Design the member that carries one side of a deck, on which a wafer aligner stands. Two are used in each cabinet, 120 a year.

- It spans 660 mm between a front and a rear post, both of 50 mm square steel tube, and lies flush with their sides.
- The deck's underside is 780 mm above the floor. The deck is 10 mm thick and covers the member's width to within 0.5 mm.
- The deck has 4.5 mm holes for M4 screws over the member's centre line, 135 and 615 mm behind the front post. The screws come from above; nobody can reach a nut below.
- Deck and aligner weigh about 15 kg together. The aligner stands off centre, so one member carries about 8 kg.
- Sag at mid-length: 0.05 mm at most, since wafers are placed within 0.2 mm.
- Clean room air, 20 to 30 °C.

The deck is screwed down from above with no access for nuts, so the bearer itself must hold the threads. That sets the wall: 4 mm gives an M4 thread 4 / 0.7 = 5.7 turns, where 3 mm would leave about four.

The section is 50 mm square like the posts, so the sides run flush and the deck gets a flat seat 38 mm wide between the rounded corners. It is far stiffer than the load needs. The 8 kg are 79 N, and 79 × 660³ / (48 × 210,000 × 245,700) is less than 0.01 mm of sag.

S235 box tube is sawn square to 660 mm and welded between the steel posts. The two M4 holes, 135 and 615 mm from the front end, go through the top wall only. They are drilled and tapped after welding, so that weld shrinkage does not shift them, and the frame is then powder coated. The holes stay open in the oven, since the air in the welded tube has no other way out, and an M4 tap clears their threads of powder afterwards.

CAD program (OpenSCAD, mm):

```openscad
// Deck bearer. It runs along z from the front post, at z = 0, to the rear one; its top looks toward -y.

$fn = 96;
eps = 0.01;

function both(half, middle = 0) = [middle - half, middle + half];

BACK = 800;
SKIN = 30;  // from the cabinet's front face to the 10 mm wall before the posts
TUBE = 50;
TUBE_WALL = 4;
WALL_T = 10;
FRAME_Y = [SKIN + WALL_T, BACK];
INNER_Y = [FRAME_Y[0] + TUBE, FRAME_Y[1] - TUBE];
CROSS_L = INNER_Y[1] - INNER_Y[0];

DECK_SCREW_M = 4;
DECK_SCREW_Y = both(240, 465);

module centred(w, h, r) {
    offset(r) offset(delta = -r) square([w, h], center = true);
}

// Tapped hole through the wall on the -y side, at height z.
module tap(m, z) {
    translate([0, -TUBE / 2 - eps, z])
        rotate([-90, 0, 0])
            cylinder(d = m, h = TUBE_WALL + 1 + eps);
}

difference() {
    linear_extrude(CROSS_L)
        difference() {
            centred(TUBE, TUBE, 1.5 * TUBE_WALL);
            centred(TUBE - 2 * TUBE_WALL, TUBE - 2 * TUBE_WALL, 0.5 * TUBE_WALL);
        }
    for (y = DECK_SCREW_Y)
        tap(DECK_SCREW_M, y - INNER_Y[0]);
}
```
